- Stiffens a tool-lift link sideways. The link is two steel plates, 10 thick, with inner faces 56 to each side of its middle.
- Datum: the link's pivot; distances run along the link. This part lies 29 below the line through the pins.
- A 45 mm pivot sleeve lies at 0. A mast, 70 wide, hangs on a pin at 600 and starts at about 550. Its sleeve bears sideways on the plates.
- One design serves both links of a lift. In the upper one a 66 mm actuator tube crosses between 196 and 303. In the lower one an eye, 25 thick, dips through between 428 and 515.
- Load: 3.2 kN sideways at the mast, from 1 kN at the blade.
- Mud, washing. Quantity: 240 a year.

Two separate plates bend easily sideways; joined by a web they act as the flanges of one beam. The web is a flat 10 mm plate of S355, laser-cut and welded between them, 112 wide, from 30 to 585 along the link.

It cannot simply stop at the mast. Ending at 530, it would leave 70 mm of bare plate to the pin, just where the mast's sleeve pushes. So a horn runs on past each side of the mast to 585 and cuts that free length to 15. The horns are 17 wide at the root and 10 at the tip, and clear the mast by 4 or more. Their roots, rounded to R8, are the most stressed place.

Two windows let the actuator through: 122 × 76 for the tube and 99 × 36 for the eye, each with about 5 to spare at the sides. Cutting both in every web keeps one part for both links.

The model, in build123d:

```python
"""Link brace."""

from build123d import *

LINK_GAP = 112
LINK_BRACE = (30, 530)
LINK_BRACE_T = 10
LINK_BRACE_HORN = [(585, 46), (LINK_BRACE[1], 39, 8)]  # it reaches past each side of the mast, to where the sleeve bears on the plates
LINK_BRACE_WINDOWS = [(188, 310, 76, 34), (421, 520, 36, 6)]  # for the actuator's tube and its eye: from, to, width, radius


def outline(points):
    """A face from corners (x, y) or (x, y, radius)."""
    if sum(a[0] * b[1] - a[1] * b[0] for a, b in zip(points, [*points[1:], points[0]])) < 0:
        points = points[::-1]
    with BuildSketch() as sketch:
        Polygon(*[p[:2] for p in points], align=None)
        for x, y, radius in (p for p in points if len(p) > 2):
            fillet(sketch.vertices().sort_by_distance((x, y, 0))[0], radius)
    return sketch.sketch


def window(x0, y0, x1, y1, radius=0):
    return [(x, y, radius) if radius else (x, y) for x, y in ((x0, y0), (x1, y0), (x1, y1), (x0, y1))]


def plate(shape, thickness, holes=(), windows=()):
    """A flat piece about z = 0, from corners or a face. holes: (diameter, centres)."""
    with BuildPart() as part:
        with BuildSketch():
            add(outline(shape) if isinstance(shape, list) else shape)
            for corners in windows:
                add(outline(corners), mode=Mode.SUBTRACT)
            for diameter, centres in holes:
                with Locations(*centres):
                    Circle(diameter / 2, mode=Mode.SUBTRACT)
        extrude(amount=thickness / 2, both=True)
    return part.part


half = [(LINK_BRACE[0], LINK_GAP / 2), (LINK_BRACE_HORN[0][0], LINK_GAP / 2), *LINK_BRACE_HORN]

result = plate(half + [(x, -y, *r) for x, y, *r in reversed(half)], LINK_BRACE_T, windows=[window(a, -w / 2, b, w / 2, r) for a, b, w, r in LINK_BRACE_WINDOWS])
```
